Two angular contact bearings sit back to back on a ball screw. A fixed lip, 1 mm thick with a 14.5 mm opening, keeps their outer rings apart. I need the ring that goes between the inner rings and sets the preload.

The journal is 7.99 mm across. The inner rings are 12.1 mm across at the faces toward the lip, with 0.3 mm chamfers at the bore. A locknut clamps the stack with about 2.5 kN, and the ring turns with the screw at up to 1,500 rpm.

The preload should be 35 N. By estimate, an error of 0.001 mm in length moves it to between 24 and 47 N. The fitter measures the gap of each pair, which varies around 1 mm. Sealed in, with a trace of grease; 1,500 fitted a year.

Ordinary turning doesn't hold 0.001 mm, and each pair's gap differs anyway. So one blank is turned from 11SMnPb30 bar, both faces are ground parallel, and the rings are sorted in grades of 0.002 mm. The fitter picks the grade that suits the measured gap, and is then usually within half a grade, at worst one grade out. The locknut's 2.5 kN squeezes the inner rings and the spacer by about 0.002 mm together, which would lift the preload to some 60 N, so a gap measured unclamped takes the next longer grade. The middle grade is 1 mm.

The outside is 12 mm: it covers almost the whole face of the inner rings and clears the lip's opening by 1.25 mm all round. The bore is 8.1 mm, so the ring slips over the journal and its faces alone do the work.

Inside the 0.3 mm chamfers about 43 mm² bears, so 2,500 / 43 gives 58 MPa, light for steel. The ring is blackened before its faces are ground, because the layer would upset the grades.

The bore has a 0.3 mm chamfer at both ends, turned before the faces are ground. Left sharp, either edge could keep a burr that falsifies the sorting and comes loose beside the bearings.

The part in build123d (millimetres):

```python
"""Spacer."""

import math
from build123d import *

EDGE = 0.3  # edge break and lead-in
DRILL_POINT = 118
LIP_T = 1  # the fixed lip between the outer rings
SPACER_D, SPACER_BORE = 12, 8.1
SPACER_L = LIP_T  # the middle grade
UP = (Align.CENTER, Align.CENTER, Align.MIN)


def point_length(d):
    return d / 2 / math.tan(math.radians(DRILL_POINT / 2))


def stepped_hole(*steps, point=False, lead_in=EDGE):
    """A hole down from z = 0 in steps of (diameter, depth), with a chamfered mouth."""
    r = steps[0][0] / 2
    outline, top = [(0, 0), (r + lead_in, 0)] if lead_in else [(0, 0)], lead_in
    for d, depth in steps:
        outline += [(d / 2, -top), (d / 2, -depth)]
        top = depth
    outline.append((0, -top - point * point_length(steps[-1][0])))
    with BuildPart() as hole:
        with BuildSketch(Plane.XZ):
            Polygon(*outline[::-1], align=None)
        revolve(axis=Axis.Z)
    return hole.part


with BuildPart() as spacer:
    Cylinder(SPACER_D / 2, SPACER_L, align=UP)
    chamfer(spacer.edges().filter_by(GeomType.CIRCLE), EDGE)
    with Locations((0, 0, SPACER_L)):
        add(stepped_hole((SPACER_BORE, SPACER_L)), mode=Mode.SUBTRACT)
    chamfer(spacer.faces().sort_by(Axis.Z)[0].inner_wires().edges(), EDGE)  # the bore's other end: no burr may upset the grades

result = spacer.part
```
